A cam turning at 93 rpm tilts the knotter of a bundle tying machine through a lever, and this fixed pin carries the lever's roller. The lever is 9.53 mm thick with an 8 mm hole; measured from its face, the cam runs from 0.7 to 10.2 mm out, and the roller that must cover it is 10 mm wide, on an oiled bronze bush of 9 mm bore and 12 mm outside diameter, while a fixed block stands 1.9 mm behind the lever. If the knotter jams, the motor stalls with 26 N m on the cam, whose steepest flank then presses the roller with 26,000 / 20.1 = 1,290 N, and its nose harder still; grit gets in, grease is renewed weekly, and the yearly need is 300.

The pin stands out from one side of the lever, so it bends most where the press fit begins, 1 mm inside the lever's face. There the 8.03 mm seat has a grinding undercut to 7.83 mm, and the jam load on the flank gives 1,290 × 6.4 / 47 = 176 MPa, which leaves 16MnCr5 a margin for harder pushes near the nose. The steel is case-hardened because grit in the bush would score a soft journal.

The seat is 0.03 mm over the hole's size and is pressed 9 mm deep, so it ends inside the lever and can't reach the block behind. The journal is 8.95 mm, for 0.05 mm of play in the bush. Its larger diameter makes a shoulder that stops against the lever, so pressing home also sets the roller's room: 10.4 mm for a 10 mm roller.

A 12.7 mm head, turned in one piece with the pin, covers the end of the bush and keeps the roller on without a clip. Both seats are ground.

The model, in CadQuery:

```python
"""Tilt roller pin."""

import cadquery as cq

T13 = 12.7
END_PLAY, LEAD_IN = 0.1, 0.5
UNDERCUT = (0.1, 1)  # DIN 509 E, to 10 across: depth, width
TILT_ROLLER_W = 10
TILT_BUSH_BORE = 9

depth, width = UNDERCUT
seat_r, seat_start = 8.03 / 2, -9
roller_r, roller_end = (TILT_BUSH_BORE - 0.05) / 2, TILT_ROLLER_W + 4 * END_PLAY
head_r, head_end = T13 / 2, TILT_ROLLER_W + 1.9

# (radius, z) corners
profile = [
    (0, seat_start),
    (seat_r - LEAD_IN, seat_start),
    (seat_r, seat_start + LEAD_IN),
    (seat_r, -width),
    (seat_r - depth, -width),
    (seat_r - depth, 0),
    (roller_r, 0),
    (roller_r, roller_end - width),
    (roller_r - depth, roller_end - width),
    (roller_r - depth, roller_end),
    (head_r, roller_end),
    (head_r, head_end - LEAD_IN),
    (head_r - LEAD_IN, head_end),
    (0, head_end),
]

result = cq.Workplane("XZ").polyline(profile).close().revolve(360, (0, 0), (0, 1))
```
